An inflatable work boat carries its pipe frame on top of two air tubes. This part protects the top of one tube from the frame.

- Tube: coated fabric, 560 mm across, with a straight length of 2,900 mm between its end seams. Separate covers continue from there.
- Seven round clamps, each 46 mm long and 56 mm across, rest on it about 5.5° outboard of the top. Each presses with about 300 N and shifts slightly as the boat works.
- Webbing straps 25 mm wide run from the frame across the top, down the inboard side.
- Bonded ring patches on the inboard side begin 30° from the top.
- Nothing limits the height, as the frame settles on whatever lies there.
- The tube is rolled up for storage. Sun, salt water and grit.
- 12 a year.

The strip has to take rubbing from clamps and straps and still roll up with the tube. A rigid saddle would not roll, so I use heavy coated fabric, 2 mm thick, bonded down over its whole face.

It runs the full 2,900 mm between the seams, so all seven clamps land on one piece with no joint under them. It reaches 28.7° to each side of the top, about 282 mm measured round the tube. That covers the straps almost to their rings and stops just short of the ring patches, so the edge lies flat on the skin. Both sides are equal, and the strip fits either tube.

It is a plain rectangle when flat. It is cut from the roll without a mould and laid over the tube's form.

CAD program (FreeCAD, mm):

```python
"""Wear strip."""

import math

import FreeCAD as App
import Part
from FreeCAD import Vector


def sin(degrees):
    return math.sin(math.radians(degrees))


def cos(degrees):
    return math.cos(math.radians(degrees))


TUBE_R = 280
CHAFE = 2
MID = 1450  # half of the straight length
WEAR_HALF = 135

WEAR_ANGLE = math.degrees(math.asin(WEAR_HALF / (TUBE_R + CHAFE / 2)))


def at(radius, angle):
    """A point of the end profile, at an angle from +z."""
    return Vector(-MID, radius * sin(angle), radius * cos(angle))


outer = TUBE_R + CHAFE
profile = Part.Wire([
    Part.Arc(at(TUBE_R, -WEAR_ANGLE), at(TUBE_R, 0), at(TUBE_R, WEAR_ANGLE)).toShape(),
    Part.LineSegment(at(TUBE_R, WEAR_ANGLE), at(outer, WEAR_ANGLE)).toShape(),
    Part.Arc(at(outer, WEAR_ANGLE), at(outer, 0), at(outer, -WEAR_ANGLE)).toShape(),
    Part.LineSegment(at(outer, -WEAR_ANGLE), at(TUBE_R, -WEAR_ANGLE)).toShape(),
])

result = Part.Face(profile).extrude(Vector(2 * MID, 0, 0))
Part.show(result)
```
